- Catches liquid flung off a spinning wafer and leads it to a drain.
- Datum: the spindle's axis and the bowl's underside.
- In the floor's middle: a stainless stem with a round flange, 72 mm across, joined liquid-tight. The flange alone carries the bowl: it is bolted down on a round housing, 50 mm across, whose top lies at 0 mm.
- Drain stub: neck 10.9 mm, 45 mm left of the axis, also joined liquid-tight.
- The case's top sheet lies at 18.5 mm. Its rubber edge has a bore of 141.2 mm and a soft bead with a free bore of 138.6 mm, which must touch all round yet let the bowl lift out.
- A flat lid rests on the rim at 40 mm.
- Wafers up to 100 mm lie at 17.5 mm and are lifted out upward with tweezers.
- A hand may lean on the rim with 100 N.
- Photoresist, PGMEA, acetone, isopropanol, water; wiped daily.
- Yearly number: 100.

Acetone and daily wiping call for 304 stainless. At 100 a year a drawing tool won't pay, so the bowl is spun. Its mouth is turned in, so the mandrel has to be split to come out.

The outside is 140 mm, which presses the soft bead 0.7 mm and clears the rubber edge by 0.6 mm. The mouth is 130 mm: the rim reaches 3.5 mm in from the wall's inner face to turn back flung liquid and give the lid a seat, and a 100 mm wafer still has 15 mm a side.

The floor is level from the flange out to a radius of 51 mm, and from there rises 3° to the wall. Liquid collects in this gutter, where the 11 mm drain hole lies. The centre hole is 72.1 mm, a close gap for welding in the flange.

I take 1.5 mm sheet. For the 100 N hand I estimate 118 MPa in the floor, to be tested, against about 205 MPa at yield. Corners have a 3 mm radius outside and 1.5 mm inside.

CAD program (OpenSCAD, mm):

```openscad
// Bowl.

$fn = 240;
eps = 0.01;

BOWL_D = 140;
BOWL_MOUTH = 130;
BOWL_H = 40;
BOWL_T = 1.5;  // the floor bears a hand's 100 N on the rim with 118 MPa
BOWL_CORNER = 3;
GUTTER_R = 51;  // the floor and the stem's flange both fall to the gutter in which the drain lies
FLOOR_SLOPE = 3;
STEM_FLANGE = 72;
BOWL_HOLE = STEM_FLANGE + 0.1;
DRAIN_X = -45;
STUB_HOLE = 11;

wall = BOWL_D / 2;
slope = tan(FLOOR_SLOPE);
foot = [wall, (wall - GUTTER_R) * slope];
foot_in = [wall - BOWL_T, BOWL_T + (wall - BOWL_T - GUTTER_R) * slope];
brim = [wall, BOWL_H];
brim_in = [wall - BOWL_T, BOWL_H - BOWL_T];
gutter = [GUTTER_R, 0];
gutter_in = [GUTTER_R, BOWL_T];
mouth = [BOWL_MOUTH / 2, BOWL_H];
mouth_in = [BOWL_MOUTH / 2, BOWL_H - BOWL_T];

function unit(v) = v / norm(v);

// arc of radius r that rounds the corner p between its neighbours a and b
function fillet(a, p, b, r, steps = 24) =
    let (
        u = unit(a - p),
        v = unit(b - p),
        half = acos(u * v) / 2,
        centre = p + unit(u + v) * r / sin(half),
        from = p + u * r / tan(half) - centre,
        to = p + v * r / tan(half) - centre,
        start = atan2(from[1], from[0]),
        sweep = (atan2(to[1], to[0]) - start + 540) % 360 - 180
    )
    [for (i = [0 : steps])
        let (angle = start + sweep * i / steps)
        centre + r * [cos(angle), sin(angle)]];

module section() {
    polygon(concat(
        [[0, 0], gutter],
        fillet(gutter, foot, brim, BOWL_CORNER),
        fillet(foot, brim, mouth, BOWL_CORNER),
        [mouth, mouth_in],
        fillet(mouth_in, brim_in, foot_in, BOWL_CORNER - BOWL_T),
        fillet(brim_in, foot_in, gutter_in, BOWL_CORNER - BOWL_T),
        [gutter_in, [0, BOWL_T]]
    ));
}

module floor_hole(d) {
    translate([0, 0, -eps])
        cylinder(h = BOWL_T + 2 * eps, d = d);
}

module bowl() {
    difference() {
        rotate_extrude()
            section();
        floor_hole(BOWL_HOLE);
        translate([DRAIN_X, 0, 0])
            floor_hole(STUB_HOLE);
    }
}

bowl();
```
